The rear half of a planetary gearhead's case also carries the motor. Lengths run from its joint with the front housing, at 0, to the motor's face, at 29 mm.

- Housing: 64.5 mm across, which the barrel must not exceed, with eight M3 threads 6.5 mm deep on a 50 mm circle, the first at 22.5°. A 1 mm O-ring lies round the ring gear in a recess of the housing's face, 45.4 mm across and 0.8 mm deep, and seals on the barrel's flat front face.
- Steel ring gear: 42.98 mm across, standing 12.03 ±0.015 mm out of the housing. It must be clamped endways.
- Bearing: 12 x 21 x 5 mm, from 13 to 18 mm, held both ways.
- A shaft clamp, 20 mm across, turns from 20 to 26.2 mm. Its M3 screw, with a 5.5 mm head, goes in from outside at 23.1 mm, 6.7 mm beside the axis. The head sweeps about 24 mm across, from 20.35 to 25.85 mm.
- Motor: 0.5 kg, pilot 30 h7 x 2.5 mm, two M4 screws on a 46 mm circle at 135° and 315°.
- IP55; motor heat passes through it.
- 5,000 a year.

Heat has to cross from motor to housing, so the barrel is solid 6061-T6, 58 mm across. Nearly every face is round, which makes it a turned part with drilled holes.

The ring's pocket is 12.00 ±0.01 mm deep. The ring stands out 0.03 mm further, so eight M3 x 30 screws press on it and not only on the joint. Their heads sink 4 mm into 6 mm bores, which leaves 1 mm of wall outside.

The bearing stops on a 1 mm lip in front and a snap ring behind. The motor's 30 mm bore simply runs on, 9 mm deep, as room for the shaft clamp. The screw's hole therefore opens into a plain wall. It is 6 mm across, passes the M3 head, and is turned to lie midway between two case screws. An 8 mm spot face seats a rubber plug, and a notch beside it lets a screwdriver lift the plug.

At the motor's face a recess 0.8 mm deep squeezes a 1 mm O-ring round the pilot.

CAD program (build123d, mm):

```python
"""Gear barrel. Z runs from the joint with the housing, at 0, to the motor's face.

Lengths whose names end in _X count from the gearhead's mounting face, 17 mm ahead of that joint.
"""

import math
from build123d import *

EDGE, LEAD_IN = 0.3, 0.5
CLEAR = {2: 2.4, 2.2: 2.6, 2.5: 2.9, 3: 3.4, 4: 4.3}
PITCH = {2: 0.4, 2.5: 0.45, 3: 0.5, 4: 0.7}
GLAND_W = 1.2
GLAND_DEPTH = 0.8
COLLAR_X = 17
RING_D = 43
RING_X = 2
RING_ROOM = 27
BARREL_D, MOTOR_X = 58, 46
BARREL_L = MOTOR_X - COLLAR_X
BARREL_SCREW = 3
BARREL_SCREWS = 8
BARREL_PCD = 50
HEAD_BORE, HEAD_DEPTH = 6, 4
IN_BEARING, IN_BEARING_X, IN_LIP_D = (12, 21, 5), 30, 18.5  # 6801
CLIP_GROOVE_W = 1.1
CLIP_GROOVE = 0.5
ACCESS_D = 6
ACCESS_TURN = -75
PLUG_HEAD_D = 8
PLUG_L = 5
PLUG_SEAT = 26.5
PRY_W, PRY_L, PRY_DEPTH = 3, 7, 0.6  # notch for a screwdriver, which reaches under the plug's head
CLAMP_X = 37
CLAMP_L = 6.2
CLAMP_OFFSET = 6.7
CLAMP_SCREW_X = CLAMP_X + CLAMP_L / 2
MOTOR_PCD = 46
MOTOR_SCREW = 4
MOTOR_TAP_L = 8.5
MOTOR_SCREW_TURN = 135
MOTOR_PILOT_D = 30


def polar(r, degrees):
    return r * math.cos(math.radians(degrees)), r * math.sin(math.radians(degrees))


def circle_of(r, count, start=0):
    return [polar(r, start + 360 * k / count) for k in range(count)]


def lean(length, degrees):
    return length * math.tan(math.radians(degrees))


def corners(outline):
    """A turned outline as (radius, z), with its chamfers drawn out. It is closed, so the first and the last point can take one too."""
    plain, points = [Vector(p[0] / 2, p[1]) for p in outline], []
    for k, (p, here) in enumerate(zip(outline, plain)):
        points += [here + (other - here).normalized() * p[2] for other in (plain[k - 1], plain[(k + 1) % len(plain)])] if len(p) > 2 else [here]
    return [(p.X, p.Y) for p in points]


def half_section(outline):
    with BuildSketch(Plane.XZ) as section:
        Polygon(*corners(outline), align=None)
    return section.sketch


def blind_hole(d, depth, drill_depth):
    """Outline of a tapped hole that runs from z = 0 toward -z: the thread, and the tap drill's hole beyond it."""
    core = d - PITCH[d]
    return [(0, 0), (d, 0), (d, -depth), (core, -depth), (core, -drill_depth), (0, -drill_depth - lean(core / 2, 20))]


def tapped(d, depth):
    with BuildPart() as hole:
        revolve(half_section(blind_hole(d, depth, depth + 3 * PITCH[d])), Axis.Z)
    return hole.part


OUTWARD = Rot(0, 90, 0)
BARREL_SCREW_PLACES = circle_of(BARREL_PCD / 2, BARREL_SCREWS, 180 / BARREL_SCREWS)
MOTOR_SCREW_PLACES = circle_of(MOTOR_PCD / 2, 2, MOTOR_SCREW_TURN)
BARREL_FLOOR_Z, IN_BEARING_Z, HUB_ROOM_Z = RING_X + RING_ROOM - COLLAR_X, IN_BEARING_X - COLLAR_X, CLAMP_X - COLLAR_X
MOTOR_GLAND_D = MOTOR_PILOT_D + 2 * GLAND_W
BARREL_OUTSIDE = [(BARREL_D, 0, LEAD_IN), (BARREL_D, BARREL_L, LEAD_IN)]
BARREL_MOTOR_BORE = [(MOTOR_GLAND_D, BARREL_L), (MOTOR_GLAND_D, BARREL_L - GLAND_DEPTH), (MOTOR_PILOT_D, BARREL_L - GLAND_DEPTH, EDGE),
                     (MOTOR_PILOT_D, HUB_ROOM_Z),  # the pilot's bore runs on as the clamp's room, and the access hole opens into its plain wall
                     (IN_BEARING[1], HUB_ROOM_Z, EDGE), (IN_BEARING[1], IN_BEARING_Z), (IN_LIP_D, IN_BEARING_Z)]
BARREL_RING_BORE = [(IN_LIP_D, BARREL_FLOOR_Z), (RING_D, BARREL_FLOOR_Z), (RING_D, 0, EDGE)]
ACCESS_PLACE = Rot(0, 0, ACCESS_TURN) * Pos(0, -CLAMP_OFFSET, CLAMP_SCREW_X - COLLAR_X) * OUTWARD


def clip_groove(bearing, z):
    return [(bearing[1] - 1, z), (bearing[1] + CLIP_GROOVE, z), (bearing[1] + CLIP_GROOVE, z + CLIP_GROOVE_W), (bearing[1] - 1, z + CLIP_GROOVE_W)]


with BuildPart() as barrel:
    revolve(half_section(BARREL_OUTSIDE + BARREL_MOTOR_BORE + BARREL_RING_BORE), Axis.Z)
    revolve(half_section(clip_groove(IN_BEARING, IN_BEARING_Z + IN_BEARING[2])), Axis.Z, mode=Mode.SUBTRACT)
    with Locations(*[(*p, BARREL_L) for p in BARREL_SCREW_PLACES]):
        CounterBoreHole(CLEAR[BARREL_SCREW] / 2, HEAD_BORE / 2, HEAD_DEPTH)
    with Locations(*[(*p, BARREL_L) for p in MOTOR_SCREW_PLACES]):
        add(tapped(MOTOR_SCREW, MOTOR_TAP_L), mode=Mode.SUBTRACT)
    with Locations(ACCESS_PLACE * Pos(0, 0, PLUG_SEAT)):  # way for the key to the clamp screw
        CounterBoreHole(ACCESS_D / 2, PLUG_HEAD_D / 2, 0.01, PLUG_SEAT)
    with BuildSketch(ACCESS_PLACE * Pos(PRY_L / 2, 0, PLUG_SEAT - PRY_DEPTH)):
        SlotCenterToCenter(PRY_L, PRY_W)
    extrude(amount=PLUG_L, mode=Mode.SUBTRACT)

result = barrel.part
```
